Design the floor plate of a 44 kg indoor robot; 12 a year. Datum: midway between the drive wheels, x sideways, y rearward. Top face 38 mm above the floor, at least 25 mm clear below. The skirt leaves x ±213, y −285 to 247.

- Castors, 70 mm tall, trail 18 mm, swivel at x ±165, y −236 and 200, sweeping 43 mm radius; keep 49 mm free. Up to 300 N each. Their brackets: M6 at x ±149, ±181, y −162 and 126.
- Frame: M5 from below, x ±50, ±100, y ±66.
- Wheel-arm pivots: M5 at x ±128.5, ±156.5, y −138, −102.
- Spring rods: M6 from below, (±198, 70).
- Gearboxes fill x beyond ±115, y ±40, and dip below the top face. Arm heels land at x ±174, y 50 to 90.
- Battery: M4, x ±95, y −168, −140.
- Skirt: M4, x ±201, y ±104, ±128.
- Electrics: M4 at (−4, 44, 60, 108; 113), (4, 86; 190), (−66, −24; 160), (−110; 110).

The plate has to tie castors, wheel arms and frame together in one flat piece, so I cut it from 8 mm 6061-T6 by laser, then drill and tap it in a jig. That leaves 30 mm under it, and 25 mm under the frame's M5 cap heads. The spring rods' M6 cap heads hang 6 mm down and leave only 24 mm, 1 mm short: those two screws must have button heads, 3.3 mm high.

The castors are taller than the space below, so the corners are cut away around their sweep: the ends narrow to x ±116. The side bays start at x ±112 and run from y −48 to 48, which lets the gearboxes dip through. Behind the bays the plate is full width again, and the heels land there.

One castor's 300 N acts at most 188 mm ahead of the frame's screws. Between the bays, half the plate is only 112 mm wide: 56,400 N mm / 1,195 mm³ = 47 MPa, so 8 mm is ample. It also gives the M4 to M6 threads enough depth to do without nuts underneath. Only the frame and spring-rod holes are plain, because their screws come from below.

The part in build123d (millimetres):

```python
"""Base plate. Cut away for the castors at its corners, and for the swinging gearboxes at its sides. z = 0 is its underside, 30 mm above the floor."""

import math
from types import SimpleNamespace as Sizes
from build123d import *

CLEAR = {3: 3.4, 4: 4.5, 5: 5.5, 6: 6.6}
WALL = 3
SKIRT_HALF = 216
HEM = 30
PLATE = Sizes(t=8, half=210, front=-280, rear=244, chamfer=32, bay=(112, 48), corner=4)
FLOOR = HEM + PLATE.t
MOTOR = Sizes(square=80, gearbox=55, length=160, brake=30, holes=66, offset=15, boss=(32, 3), shaft=12, shaft_length=32, x=170, lever=(12, 4), eye=70)
SWING = Sizes(t=8, pivot=(-120, 63), boss=17, low=46, top=134, heel=(44, 93), heel_top=96, droop=5, bump=5)
PIVOT = Sizes(d=16, spigot=14, collar=(28, 3), thread=(8, 16), block=(45, 50, 40), screws=[(x, y) for x in (-14, 14) for y in (-18, 18)], bush=(20, 16), flange=(24, 2), clip=(15.2, 1.1, 1, 2.2))
SPRING = Sizes(at=(198, 70), z=65, wire=1.6, outer=24, coils=12, free=134, fitted=70)  # 0.5 N/mm and 32 N: with the arm's weight, 85 N on the tyre; 72 N at full droop, 98 N at full bump
CASTOR = Sizes(d=50, width=20, trail=18, height=70, plate=52, plate_t=3, holes=38, sweep=49)
CASTORS = [(x, y) for y in (-236, 200) for x in (165, -165)]
BRIDGE = Sizes(t=5, width=56, foot=88, screws=[(-16, 74), (16, 74)])
BATTERY = Sizes(size=(160, 134, 190), y=-154, terminals=[(-55, 45), (55, 45)], cover=(30, 14))
TRAY = Sizes(t=2, half=103, lip=24, screws=[(x, y) for x in (-95, 95) for y in (-14, 14)], strap=50, pad=5.5, foam=8)
EARTH_AT = (-110, 110)
SKIRT_BRACKET = Sizes(t=2, width=40, foot=19, height=44, y=116, screws=[(-12, -12), (-12, 12)], screw_z=32)
FRAME = Sizes(tube=20, wall=1.5, x=130, y=66, top=739, braces=(300, 600), bar=(300, 30, 5), screws=(-100, -50, 50, 100), vent=3.5)
BASE_UNITS = {  # size, distance of the two ears, places on the base plate behind the frame
    "Contactor": ((36, 50, 48), 48, [(20, 113), (84, 113)]),
    "Safety relay": ((70, 80, 32), 82, [(45, 190)]),
    "Sensor box": ((30, 100, 26), 42, [(-45, 160)]),
}


def both(half):
    """A whole outline from its half at +u."""
    return half + [(-c[0], *c[1:]) for c in half[::-1]]


def outline(corners, inset=0):
    """The face inside these corners, or inset from them all round."""
    if inset:
        turn = sum(a[0] * b[1] - a[1] * b[0] for a, b in zip(corners, corners[1:] + corners[:1]))
        corners = shifted([corners[-1], *corners, corners[0]], math.copysign(inset, turn))[1:-1]
    with BuildSketch() as sketch:
        Polygon(*[c[:2] for c in corners], align=None)
        for u, v, *radius in corners:
            if radius and radius[0]:
                fillet(sketch.vertices().sort_by_distance((u, v, 0))[0], radius[0])
    face = sketch.face()
    return face if face.normal_at().Z > 0 else -face


def shifted(path, t):
    """The path that runs t to the left of this one, with concentric bends."""
    points = [Vector(*c[:2]) for c in path]
    lefts = [Vector(0, 0, 1).cross(b - a).normalized() for a, b in zip(points, points[1:])]
    result = []
    for corner, point, before, after in zip(path, points, [lefts[0], *lefts], [*lefts, lefts[-1]]):
        moved = point + (before + after) * (t / (1 + before.dot(after)))
        result.append((moved.X, moved.Y, corner[2] - t * math.copysign(1, before.cross(after).Z) if len(corner) > 2 and corner[2] else 0))
    return result


def prism(plane, corners, depth, mode=Mode.ADD, centred=False):
    """Extrudes an outline from the plane."""
    extrude((plane.offset(-depth / 2) if centred else plane) * outline(corners), amount=depth, dir=plane.z_dir, mode=mode)


def bosses(plane, points, diameter, depth, mode=Mode.ADD):
    with BuildSketch() as sketch:
        with Locations(*points):
            Circle(diameter / 2)
    extrude([plane * face for face in sketch.faces()], amount=depth, dir=plane.z_dir, mode=mode)


def holes(plane, points, diameter, depth):
    bosses(plane, points, diameter, depth, Mode.SUBTRACT)


def turned_round(points):
    """These points and their twins on the robot's other side."""
    return points + [(-x, -y) for x, y in points]


FRAME_SCREWS = turned_round([(x, FRAME.y) for x in FRAME.screws])
SKIRT_BRACKETS = [(SKIRT_HALF - WALL, s * SKIRT_BRACKET.y) for s in (1, -1)]


def either_side(points):
    """These points and their mirror images."""
    return points + [(-x, y) for x, y in points]


def ears(pitch, at=(0, 0)):
    return [(at[0] - pitch / 2, at[1]), (at[0] + pitch / 2, at[1])]


def unit_screws(units):
    return [p for _, pitch, places in units.values() for at in places for p in ears(pitch, at)]


def in_plan(places, points):
    """Where these points of each place lie on the plate."""
    return [tuple((place * Pos(*p)).position)[:2] for place in places for p in points]


NOSE_X = CASTORS[0][0] - CASTOR.sweep
BRIDGES = [Pos(x, y, FLOOR) * Rot(0, 0, 180 * (y > 0)) for x, y in CASTORS]
BLOCK_AT = (MOTOR.x - PIVOT.collar[1] - PIVOT.flange[1] - PIVOT.block[0] / 2, SWING.pivot[0])

p, (bay_x, bay_y), r = PLATE, PLATE.bay, PLATE.corner
end = lambda y, castor, way: [(NOSE_X - p.chamfer, y, r), (NOSE_X, y - way * p.chamfer, r), (NOSE_X, castor - way * CASTOR.sweep, 20), (p.half, castor - way * CASTOR.sweep, r), (p.half, way * bay_y, r), (bay_x, way * bay_y, r)]
with BuildPart() as plate:
    prism(Plane.XY, both(end(p.front, CASTORS[0][1], -1) + end(p.rear, CASTORS[-1][1], 1)[::-1]), p.t)
    holes(Plane.XY, either_side([SPRING.at]), CLEAR[6], p.t)
    holes(Plane.XY, FRAME_SCREWS, CLEAR[5], p.t)
    holes(Plane.XY, in_plan(BRIDGES, BRIDGE.screws), 6, p.t)
    holes(Plane.XY, either_side(in_plan([Pos(*BLOCK_AT)], PIVOT.screws)), 5, p.t)
    holes(Plane.XY, [(x, y + BATTERY.y) for x, y in TRAY.screws] + turned_round([(x + u, y + v) for x, y in SKIRT_BRACKETS for u, v in SKIRT_BRACKET.screws]) + unit_screws(BASE_UNITS) + [EARTH_AT], 4, p.t)

result = plate.part
```
